Between the flat top of a servo motor and the electronics box screwed onto it there is a 1 mm gap, set by 8 mm shims at the screws, which must be sealed against hosing at up to 90 °C. Measured from the box's front edge and the centre line, the shims stand at 34 and 62.5 (±27 mm) and at 153.5 and 170 (±17 mm), 3 mm dowels at 48 (±27 mm), and cable openings of 13 x 28 mm at 111 and 9 x 18 mm at 153.5, long side across. These are the sizes in the box's underside; in the motor's top the openings flare to 13.8 x 28.8 and 10.3 x 19.3 mm. A silicone sleeve, 0.4 mm larger outside than the box's hole, runs through each from box to motor, round the leads. The outlines of box and motor overlap over a width of 83 mm and as far back as 178.5 mm, with a joint between two motor housings crossing at 99.5 mm; 3,000 seals are needed a year.

One flat sheet seals the outer edge, every screw and both cable openings at once, and it also covers the joint that crosses the face. I cut it on a steel-rule die from closed-cell silicone foam, which stands the heat and needs little force to close.

The sheet is 1.5 mm thick, so the 1 mm gap squeezes it by a third. It measures 177.4 x 82.4 mm and stays just inside both outlines all round.

Holes of 9 mm clear the 8 mm shims, so no foam gets under them and the gap stays true. The dowel holes are 3.5 mm. Both cable openings are 1 mm larger than the holes in the box, which keeps the foam's edge clear of the sleeves round the leads. The motor's rear hole is wider still, and the foam overhangs it by less than 0.2 mm a side, which does no harm. The narrowest strip is 3 mm, between the rear cable opening and the screws beside it; 2.8 mm of it bears on the motor.

CAD program (build123d, mm):

```python
"""Box gasket. It seals the box to the motor, round every screw and lead."""

from build123d import *

BODY = 84
COVER_X = 252
BOX_X = 73.5
GASKET_T = 1.5
BOX_R = 2
BASE_SCREWS = [(x, side * y) for x, y in ((34, 27), (62.5, 27), (153.5, 17), (170, 17)) for side in (-1, 1)]
SPOT_D = 9
BASE_DOWELS = [(48, -27), (48, 27)]
LEAD_HOLES = [(111, 13, 28), (153.5, 9, 18)]  # place, width and length of the two ovals that the plugs pass: phases and thermistor; brake and encoder
GASKET_SPAN = (0.6, COVER_X - BOX_X - 0.5)
GASKET_W = BODY - 1.6
GASKET_HOLES = [*[(x, y, SPOT_D) for x, y in BASE_SCREWS], *[(x, y, 3.5) for x, y in BASE_DOWELS]]
GASKET_OVALS = [(x, width + 1, length + 1) for x, width, length in LEAD_HOLES]

with BuildPart() as gasket:
    with BuildSketch():
        with Locations((sum(GASKET_SPAN) / 2, 0)):
            RectangleRounded(GASKET_SPAN[1] - GASKET_SPAN[0], GASKET_W, BOX_R)
        for x, y, diameter in GASKET_HOLES:
            with Locations((x, y)):
                Circle(diameter / 2, mode=Mode.SUBTRACT)
        for x, width, length in GASKET_OVALS:
            with Locations((x, 0)):
                SlotOverall(length, width, rotation=90, mode=Mode.SUBTRACT)
    extrude(amount=GASKET_T)

result = gasket.part
```
